Four of these hold up each coffee table in a pale-oak range, 6,000 a year, and come off for shipping; each carries up to 900 N from a top whose underside is 425 mm above the floor and whose edges lie 67 mm outward of the post's two inner faces. Rails press square against those faces, reaching 56 mm outward from the inner corner, or 49 mm at the shelf, while 45-degree corner blocks at 34 to 66 mm and 310 to 400 mm above the floor reach 10 mm past that corner along the diagonal; the upper block is lowered in from above. M8 bolts on the diagonal at heights of 50, 330 and 380 mm end 27.5 mm past the corner and must draw the post onto the rails with 2.5 kN each, the table's outer corner needs at least 40 mm radius, and the foot must not scratch floors.

The post is laminated oak, moulded to one 62 mm square section, which stands 6 mm proud of the upper rails' outer faces and 13 mm proud of the shelf rails'. Its outer corner has a 45 mm radius; the other three have 3 mm.

Two flats are routed 12 mm deep on the inner diagonal. They clear the blocks by 2 mm, so the bolts clamp post to rail and not post to block. The upper flat runs out at the top to let the block drop in. The lower one starts at 34 mm, leaving a ledge that supports the shelf block.

The flats also let the drill start square. Each of the three holes is 12 mm in diameter and 28 mm deep, for a threaded insert, and leaves 29 mm of wood behind it. A recess 3 mm deep holds a 5 mm plastic glide 2 mm proud of the foot, whose edges are rounded to 2 mm.

The model, in FreeCAD:

```python
"""Post."""

import FreeCAD as App
import Part
from FreeCAD import Vector

HEIGHT = 457
TOP_T = 32
SEAT = 2
POST, POST_R, ARRIS_R, FOOT_R = 62, 45, 3, 2
FLAT_DEPTH, FLAT_RELIEF = 12, 2  # flats on the inner corner, and their room round the blocks
GLIDE_D, GLIDE_T, GLIDE_H, GLIDE_AT = 20, 5, 2, 35  # screw-on glide, let in so that it stands 2 proud
RAIL_H = 25
OPENING_H = 90
BOLT_PITCH = 50
SHELF_Z = 34
SHELF_T = 42
SHELF_PANEL_T = 12
PILOT_D = 2.8
TIP_ROOM = 1
SHORT_SCREW = 30
INSERT_HOLE = 12
INSERT_DEPTH = 28
TOP_Z = HEIGHT - TOP_T
OPENING_Z = TOP_Z - RAIL_H - OPENING_H / 2  # middle of the drawer opening
RAIL_Z = OPENING_Z - OPENING_H / 2 - RAIL_H
SHELF_LEDGE = SHELF_T - SHELF_PANEL_T + SEAT
SHELF_BOLT_Z = SHELF_Z + SHELF_LEDGE / 2
BOLT_ZS = (SHELF_BOLT_Z, OPENING_Z - BOLT_PITCH / 2, OPENING_Z + BOLT_PITCH / 2)
FLATS = ((SHELF_Z, SHELF_Z + SHELF_LEDGE + FLAT_RELIEF), (RAIL_Z + RAIL_H - FLAT_RELIEF, TOP_Z))


def upright_edges(shape, corners):
    return [
        e
        for e in shape.Edges
        for x, y in corners
        if all(abs(v.X - x) < 1e-4 and abs(v.Y - y) < 1e-4 for v in e.Vertexes)
    ]


INWARD = Vector(1, 1, 0).normalize()
INSERT_HOLES = [
    Part.makeCylinder(INSERT_HOLE / 2, INSERT_DEPTH, INWARD * FLAT_DEPTH + Vector(0, 0, z), INWARD)
    for z in BOLT_ZS
]
GLIDE_POS = Vector(GLIDE_AT, GLIDE_AT, GLIDE_H)
GLIDE_RECESS = Part.makeCylinder((GLIDE_D + 1) / 2, GLIDE_T - GLIDE_H, GLIDE_POS)
GLIDE_PILOT = Part.makeCylinder(PILOT_D / 2, SHORT_SCREW + TIP_ROOM, GLIDE_POS)

piece = Part.makeBox(POST, POST, TOP_Z - GLIDE_H, Vector(0, 0, GLIDE_H))
piece = piece.makeFillet(POST_R, upright_edges(piece, [(POST, POST)]))
piece = piece.makeFillet(ARRIS_R, upright_edges(piece, [(0, 0), (POST, 0), (0, POST)]))
foot_edges = [e for e in piece.Edges if all(abs(v.Z - GLIDE_H) < 1e-4 for v in e.Vertexes)]
piece = piece.makeFillet(FOOT_R, foot_edges)

for low, high in FLATS:
    flat = Part.makeBox(POST, 2 * FLAT_DEPTH, high - low, Vector(-POST / 2, -FLAT_DEPTH, low))
    flat.rotate(Vector(0, 0, 0), Vector(0, 0, 1), -45)
    piece = piece.cut(flat)

for hole in INSERT_HOLES:
    piece = piece.cut(hole)

result = piece.cut(GLIDE_RECESS).cut(GLIDE_PILOT)
Part.show(result)
```
